- Carries one motor pod of a drone, leads its cables inside, and plugs into the fuselage by hand.
- Datum: the rotors' axis, y = 0, with y running along the arm toward the fuselage.
- Socket: bore 50.2 mm, mouth at y = 590, 88 mm deep. A 4 mm dowel stands up into the bore from below at y = 672. A union nut, tightened by hand, holds the arm in by a ferrule that is glued round it at y = 576 to 590.
- Pod: two clamps of 50 mm bore, 7 mm wide, at y = ±40. A 4 mm dowel enters from below at y = -40.
- Cables leave upward and downward at y = -8 through grommets for 18 mm holes.
- A plug holder inside the fuselage end has a 3.9 mm lug that points down, and must come to rest at y = 664.
- A landing skid is clamped on at y = 523 to 571.
- Peak thrust: 146 N at y = 0, square to the arm. Weight matters much.
- 100 a year, used outdoors.

A round tube suits the clamps and the socket, and hides the cables. I saw it from stock 50 x 0.8 mm tube in 6061-T6, 728 mm long from y = -50 to the socket's bottom at 678.

Bending is greatest at the socket's mouth: 146 N x 590 mm = 86 N m. The section modulus is 1,497 mm³, which gives 58 MPa, about a fifth of yield. The tube weighs 0.24 kg.

Two 18 mm holes at y = -8 pass the cables between the clamps, where little bending is left. A 4.1 mm hole at y = -40 takes the pod's dowel.

At the fuselage end a 4.1 mm slot runs in along the underside, and its round end is centred at y = 664. The plug holder's lug rests there and so sets its depth and angle. The socket's dowel runs into the same slot, so plug and arm are clocked from one feature.

CAD program (build123d, mm):

```python
"""Low arm."""

from build123d import *

BASE = (Align.CENTER, Align.CENTER, Align.MIN)
ARM_D = 50
ARM_WALL = 0.8
ARM_TIP = -50
ARM_BORE = ARM_D - 2 * ARM_WALL
LOW_MOUTH = 590
SOCKET_DEPTH = 88
KEY_SLOT = 4.1
POD_CLAMP_Y = 40
WIRE_HOLE, WIRE_HOLE_Y = 18, -8
CARRIER_T = 6
CARRIER_IN = 11
CARRIER_KEY = CARRIER_IN + CARRIER_T / 2  # from the arm's end to the centre of its slot's round end


def rod(places, d, start, end, mode=Mode.ADD):
    """A cylinder along the z axis of each place."""
    with Locations(*[p * Pos(0, 0, start) for p in (places if isinstance(places, list) else [places])]):
        Cylinder(d / 2, end - start, align=BASE, mode=mode)


def bore(places, d, start, end):
    rod(places, d, start, end, Mode.SUBTRACT)


ALONG_Y = Rot(-90, 0, 0)
mouth = LOW_MOUTH

with BuildPart() as arm:
    rod(ALONG_Y, ARM_D, ARM_TIP, mouth + SOCKET_DEPTH)
    bore(ALONG_Y, ARM_BORE, ARM_TIP, mouth + SOCKET_DEPTH)
    bore(Pos(0, WIRE_HOLE_Y, 0), WIRE_HOLE, -ARM_D, ARM_D)
    bore(Pos(0, -POD_CLAMP_Y, 0), KEY_SLOT, -ARM_D, 0)
    with BuildSketch():  # the plug carrier's lug sits at the end of this slot, and the socket's dowel runs into it
        SlotCenterPoint((0, mouth + SOCKET_DEPTH), (0, mouth + SOCKET_DEPTH - CARRIER_KEY), KEY_SLOT)
    extrude(amount=-ARM_D, mode=Mode.SUBTRACT)

result = arm.part
```
